- Closes the gear room in a robot's elbow and carries the turning forearm.
- Datum: forearm's roll axis; x forward from the elbow axis, (y, z) across it, in mm.
- Joint with the elbow housing at x 175: ten M8 threads round its rim, and 8 mm pins, a round one at (−116, 0) and a diamond pin at (194, −4).
- Two taper roller bearings 100 × 140 × 25, back to back; the backs of their cups lie at x 234 and x 287.
- Shaft seal 140 × 160 × 12 in front of them, on the spindle's flange, which is 140 mm across and starts at x 314. The forearm's flange turns from x 331 on.
- Layshaft bearing 40 × 12 at (83.9, 54.5), from x 216 to 228; the bottom of its seat at x 228.3 leaves it 0.3 mm of float.
- On the layshaft turn a wheel 114 mm across, up to x 180, and a pinion 33 mm across, from x 182 to 210. The motor's pinion that drives the wheel, 21 mm across at (148.9, 54.5), reaches x 181.
- A gear 175 mm across turns on the axis from x 184 to 208.
- The cable harness's bracket sits on a post with its face at x 262, on two M6 screws at (−33, −118) and (−11, −118).
- Standing load: 1,000 N m overturning from forearm, wrist and payload.
- Holds oil, which must drain when the elbow is swung over.
- Yearly need: 500.

The overturning moment sets the shape. Taken only over the 53 mm between the cups' backs, 1,000 N m gives 19 kN a bearing; back to back, the real spread is wider and the force smaller. A cone of metal carries this to the joint, with about 20 mm round the front cup.

Both seats are in this one casting. The rear one is bored from behind and the front one from the nose. A ring with a 128 mm bore stays between them and gives each cup a shoulder 6 mm high.

A356 keeps the elbow light but grows more than steel when warm. The seats are therefore 0.04 mm under size, which keeps the cups gripped up to about 30 K of warming: a 140 mm seat grows 0.0013 mm per K more than its cup.

Sand casting suits the cored shape. The wall is 8 mm at the joint, the gear turns in a 186 mm recess, and three plugs high on the front drain the room once the elbow is swung over.

CAD program (CadQuery, mm):

```python
"""Gear cover."""

import math
import cadquery as cq

STOCK = 3  # left on cast faces that are machined
DRAFT = 1.5
LEAD_IN = 0.6
NOTCH = 5
DOWEL_IN = 10
NIP = 0.04  # comes off a bore that grips a bearing: P7
DRILL_POINT = math.tan(math.radians(20))


def outline(x, corners, inset=0):
    """A polygon with rounded corners (y, z, radius) on the plane at x; a convex one can be drawn in by inset."""
    wire = cq.Workplane("YZ", origin=(x, 0, 0))
    for k, (y, z, *radius) in enumerate(corners):
        here = cq.Vector(y, z)
        back = (cq.Vector(*corners[k - 1][:2]) - here).normalized()
        onward = (cq.Vector(*corners[(k + 1) % len(corners)][:2]) - here).normalized()
        inward = (back + onward).normalized()
        half = back.getAngle(onward) / 2
        here = here + inward * (inset / math.sin(half))
        r = radius[0] - inset if radius else 0
        start = here + back * (r / math.tan(half))
        wire = wire.lineTo(start.x, start.y) if k else wire.moveTo(start.x, start.y)
        if r:
            middle = here + inward * (r / math.sin(half) - r)
            wire = wire.threePointArc(middle, here + onward * (r / math.tan(half)))
    return wire.close()


def revolved(profile):
    """profile: corners (x, radius), turned about the X axis."""
    return cq.Workplane("XY").polyline(profile).close().revolve(360, (0, 0, 0), (1, 0, 0))


def level(x):
    return cq.Workplane("YZ", origin=(x, 0, 0))


HOUSING_WALL = 8
GEAR_FACE = 175
GEAR_CASE = [(0, -143), (52, -134, 30), (205, -48, 14), (205, 112, 10), (184, 133, 10), (100, 143, 200), (0, 147), (-62, 144, 10), (-127, 66, 20), (-127, -72, 20), (-68, -124, 30)]
GEAR_COVER_HOLES, GEAR_COVER_SEAT = [(-60, 125), (20, 132), (108, 127), (192, 98), (190, -32), (108, -86), (22, -125), (-62, -109), (-113, -55), (-113, 55)], 195
GEAR_COVER_DOWELS, COVER_DOWEL = [(-116, 0), (194, -4)], 28  # long enough to guide the cover before a bearing meets its seat
COUNTERSHAFT_ANGLE = math.radians(33)
COUNTERSHAFT = (100 * math.cos(COUNTERSHAFT_ANGLE), 100 * math.sin(COUNTERSHAFT_ANGLE))
NOSE_END, MAIN_SEATS = 330, (234, 287)
GEAR_COVER_CROWN = [(0, -103), (40, -95, 60), (164, -22, 20), (164, 72, 14), (146, 90, 14), (90, 97, 200), (0, 103), (-48, 91, 50), (-100, 42, 60), (-100, -42, 60), (-48, -91, 50)]
GEAR_COVER_PLUGS, GEAR_PLUG_FACE = [(-35, 124), (72, 112), (140, 109)], 222  # with the elbow swung over backward they lie lowest, and drain the gear case
GUIDE_POST, GUIDE_POST_FACE = (-22, -118), 262  # carries the harness bracket
GUIDE_POST_HOLES = [(GUIDE_POST[0] + y, GUIDE_POST[1]) for y in (-11, 11)]

# skin
sections = [
    outline(GEAR_FACE - STOCK, GEAR_CASE),
    outline(202, GEAR_CASE, 1),
    outline(247, GEAR_COVER_CROWN),
]
case = cq.Workplane(obj=cq.Solid.makeLoft([section.val() for section in sections], True))
nose = revolved([(200, 0), (200, 113), (262, 100), (NOSE_END + STOCK, 86), (NOSE_END + STOCK, 0)])
post = (
    cq.Workplane("YZ", origin=(200, *GUIDE_POST))
    .sketch()
    .rect(46, 24)
    .vertices()
    .fillet(9)
    .finalize()
    .extrude(GUIDE_POST_FACE - 200, taper=DRAFT)
)
plugs = level(198).pushPoints(GEAR_COVER_PLUGS).circle(27 / 2).extrude(GEAR_PLUG_FACE - 198, taper=DRAFT)
skin = case.union(nose).union(post).union(plugs)

# joint face and nose
skin = skin.intersect(level(GEAR_FACE).rect(500, 500).extrude(NOSE_END - GEAR_FACE))

# room
bosses = level(GEAR_FACE - 10).pushPoints(GEAR_COVER_HOLES + GEAR_COVER_DOWELS).circle(10).extrude(20)
room = (
    outline(GEAR_FACE - 10, GEAR_CASE, HOUSING_WALL)
    .extrude(20)
    .cut(bosses)
    .union(outline(170, [(40, -70, 10), (168, -10, 20), (168, 84, 20), (30, 84, 10)]).extrude(43))
    .union(outline(200, [(86, -44, 6), (156, -10, 12), (156, 76, 12), (114, 76, 6), (114, 30, 14), (86, 16, 6)]).extrude(38))
)

# main bearings, room for the spindle's flange and seal seat
seat = (140 - NIP) / 2
bore = revolved([
    (170, 0), (170, 93), (213, 92),
    (213, seat + LEAD_IN), (213 + LEAD_IN, seat), (MAIN_SEATS[0], seat),
    (MAIN_SEATS[0], 64), (MAIN_SEATS[1], 64),
    (MAIN_SEATS[1], seat), (310 - LEAD_IN, seat), (310, seat + LEAD_IN),
    (310, 73), (317, 73),
    (317, 80), (NOSE_END - LEAD_IN, 80), (NOSE_END, 80 + LEAD_IN), (NOSE_END, 0),
])
bore = bore.edges("%CIRCLE").edges(cq.selectors.RadiusNthSelector(-2)).fillet(3)

piece = skin.cut(room).cut(bore)

# countershaft bearing and its relief
countershaft_seat = revolved([(213, 0), (213, 20 + LEAD_IN), (213 + LEAD_IN, 20), (228.3, 20), (228.3, 16), (230, 16), (230, 0)])
piece = piece.cut(countershaft_seat.translate((0, *COUNTERSHAFT)))

# screw holes and screw seats
piece = piece.cut(level(GEAR_FACE).pushPoints(GEAR_COVER_HOLES).circle(9 / 2).extrude(30))
piece = piece.cut(level(GEAR_COVER_SEAT).pushPoints(GEAR_COVER_HOLES).circle(22 / 2).extrude(250 - GEAR_COVER_SEAT))

# dowels
dowel_end = GEAR_FACE + COVER_DOWEL - DOWEL_IN + 1
dowel_hole = revolved([
    (GEAR_FACE, 0), (GEAR_FACE, 4 + LEAD_IN), (GEAR_FACE + LEAD_IN, 4), (dowel_end, 4),
    (dowel_end, 3.9), (dowel_end + 2, 3.9), (dowel_end + 2 + 3.9 * DRILL_POINT, 0),
])
for y, z in GEAR_COVER_DOWELS:
    piece = piece.cut(dowel_hole.translate((0, y, z)))

# sync notch
piece = piece.cut(level(NOSE_END - 4).center(0, 88).slot2D(10, NOTCH, 90).extrude(4))

# oil ports for DIN 908 plugs M16 x 1.5
piece = piece.cut(level(GEAR_PLUG_FACE).pushPoints(GEAR_COVER_PLUGS).circle(27 / 2).extrude(250 - GEAR_PLUG_FACE))
piece = piece.cut(level(182).pushPoints(GEAR_COVER_PLUGS).circle(16 / 2).extrude(GEAR_PLUG_FACE - 182))

# bracket screws M6
thread_end = GUIDE_POST_FACE - 14
bracket_hole = revolved([
    (GUIDE_POST_FACE, 0), (GUIDE_POST_FACE, 3), (thread_end, 3),
    (thread_end, 2.5), (thread_end - 3, 2.5), (thread_end - 3 - 2.5 * DRILL_POINT, 0),
])
for y, z in GUIDE_POST_HOLES:
    piece = piece.cut(bracket_hole.translate((0, y, z)))

result = piece
```
